The ring closes the magnetic circuit of a small outrunner motor and holds its magnets against centrifugal force. Four motors a craft: 8,000 a year.

All distances run from the seat on which the aluminium cap's flange stops. The flange is 23.8 mm across. Below it the cap's spigot, 23.23 mm ±0.01, goes 2.7 mm into the ring and should be a light press fit. Fourteen magnets line the inside, from 1.2 to 7.2 mm below the seat, on a circle of 23.16 mm. Their upper 1.5 mm stands in pockets cut in the spigot, one for each magnet. Each is 4 mm wide, 1.4 mm thick and 0.25 g, and gives about 1.2 T. The fixed motor base begins 8.5 mm below the seat.

Speed is 38,000 rpm loaded and up to 54,200 rpm free on a full battery. The ring is open to the outdoor air, and every gram slows the motor's response.

The ring must carry flux, so it is mild steel, turned from tube, with paint against rust.

Flux sets the wall. Half a magnet's flux, 1.2 T over 2 x 6 mm, turns through the wall beside it. At 1.0 mm thick and 7.6 mm tall the steel carries 1.9 T, close to saturation. A thinner wall would lose torque, and a thicker one only adds mass. So the ring is 25.2 mm outside and 23.2 mm inside, and it ends 0.9 mm above the base.

Speed loads the ring only lightly. The magnets and the ring's own mass make about 31 MPa of hoop stress at 38,000 rpm and 63 MPa at 54,200. The press fit adds its own stress, which is to be tested at the tightest limit.

The bore is held to JS7, which makes the spigot 0.009 to 0.051 mm tight. A 24.2 mm counterbore forms the shoulder for the flange. Six gaps milled in the rim above it leave six low tabs.

The model, in FreeCAD:

```python
"""Flux ring. The seat for the cap's flange is at z = 13.4, and the cap's side is up."""

import FreeCAD as App
import Part
from FreeCAD import Vector

EDGE = 0.2
RING_D, RING_BORE, RING_Z, RING_H = 25.2, 23.2, 5.8, 7.7
TABS, TAB_H, TAB_GAP = 6, 0.7, 6
FLANGE_Z = 13.4
FLANGE_BORE = 24.2

points = [
    Vector(RING_BORE / 2 + EDGE, 0, RING_Z),
    Vector(RING_D / 2 - EDGE, 0, RING_Z),
    Vector(RING_D / 2, 0, RING_Z + EDGE),
    Vector(RING_D / 2, 0, RING_Z + RING_H + TAB_H),
    Vector(FLANGE_BORE / 2, 0, RING_Z + RING_H + TAB_H),
    Vector(FLANGE_BORE / 2, 0, FLANGE_Z),
    Vector(RING_BORE / 2, 0, FLANGE_Z),
    Vector(RING_BORE / 2, 0, RING_Z + EDGE),
]
profile = Part.Face(Part.makePolygon(points + points[:1]))
ring = profile.revolve(Vector(0, 0, 0), Vector(0, 0, 1), 360)

gap = Part.makeBox(TAB_GAP, TAB_GAP, TAB_H,
                   Vector(RING_D / 2 - TAB_GAP / 2, -TAB_GAP / 2, RING_Z + RING_H))
gaps = [gap.rotated(Vector(0, 0, 0), Vector(0, 0, 1), i * 360 / TABS) for i in range(TABS)]
ring = ring.cut(gaps).removeSplitter()

result = ring
Part.show(result)
```
